A golf trolley's rear wheel slides onto its shaft and must lock there until someone presses a button with a thumb. The locking piece is wanted. The shaft's axis is the datum.

- Shaft: 11.95 mm, with grooves 4.4 mm wide and 9 mm across at the root.
- The piece slides in a pocket of the wheel: 28 mm to each side of the axis, 18.4 mm wide, 4.4 mm deep and closed by a cap.
- At one end a 12.4 mm wide gap leads out through the wheel's pad, whose edge is at 32 mm.
- A coil spring, 3.8 mm across and 15 mm long as fitted, pushes from the other end.
- Sideways load on the wheel: 150 N.
- Mud and water get in; it must slide without grease.
- 6,000 a year.

Acetal slides dry and does not swell, which matters in a pocket with 0.2 mm of play to each side. The latch is a flat plate, 18 mm wide and 4 mm thick, so it moulds simply and drops into the 4.4 mm groove.

It is 53.8 mm long in a 56 mm pocket, so its travel is 2.2 mm and both stops are the pocket's own ends. The shaft passes through a window whose edge rests 4.6 mm from the axis. That is 1.4 mm inside the shaft's surface and just short of the groove's root. Pressed home, the edge moves to 6.8 mm and clears the shaft by 0.8 mm. The bite covers about 15 mm², so 150 N gives 10 MPa.

A 12 mm wide button reaches 36 mm out. It stands 4 mm proud of the pad, and still 1.8 mm when pressed. A slot in the tail holds the spring in line.

The model, in CadQuery:

```python
"""Wheel latch."""

import math

import cadquery as cq

FINE_DRAFT = 0.6  # degrees, on the outline and in the openings
HUB_BORE = 12.2
LATCH_W, LATCH_T, LATCH_HALF, LATCH_BITE, LATCH_TRAVEL = 18, 4, 28, 1.5, 2.2
LATCH_BUTTON = (12, 36)
LATCH_SPRING_D = 3.8
LATCH_SPRING_L = 15

tail = LATCH_TRAVEL - LATCH_HALF
button_w, button_end = LATCH_BUTTON
button_r = 3
latch = (
    cq.Workplane("XY")
    .moveTo(tail, -LATCH_W / 2)
    .lineTo(LATCH_HALF, -LATCH_W / 2)
    .lineTo(LATCH_HALF, -button_w / 2)
    .lineTo(button_end - button_r, -button_w / 2)
    .tangentArcPoint((button_end, -button_w / 2 + button_r), relative=False)
    .lineTo(button_end, button_w / 2 - button_r)
    .tangentArcPoint((button_end - button_r, button_w / 2), relative=False)
    .lineTo(LATCH_HALF, button_w / 2)
    .lineTo(LATCH_HALF, LATCH_W / 2)
    .lineTo(tail, LATCH_W / 2)
    .close()
    .extrude(LATCH_T, taper=FINE_DRAFT)
)

# the openings widen towards the top
widening = 2 * LATCH_T * math.tan(math.radians(FINE_DRAFT))
spring_w = LATCH_SPRING_D + 0.4
spring_slot = (
    cq.Workplane("XY", origin=(-LATCH_HALF + LATCH_SPRING_L / 2, 0, 0))
    .rect(LATCH_SPRING_L, spring_w)
    .workplane(offset=LATCH_T)
    .rect(LATCH_SPRING_L + widening, spring_w + widening)
    .loft()
)

# its end lies in the shaft's groove until the button is pressed
hub_l = HUB_BORE + LATCH_TRAVEL / 2
hub_slot = (
    cq.Workplane("XY", origin=(LATCH_BITE - HUB_BORE / 2 + hub_l / 2, 0, 0))
    .slot2D(hub_l, HUB_BORE)
    .workplane(offset=LATCH_T)
    .slot2D(hub_l + widening, HUB_BORE + widening)
    .loft()
)

result = latch.cut(spring_slot).cut(hub_slot)
```
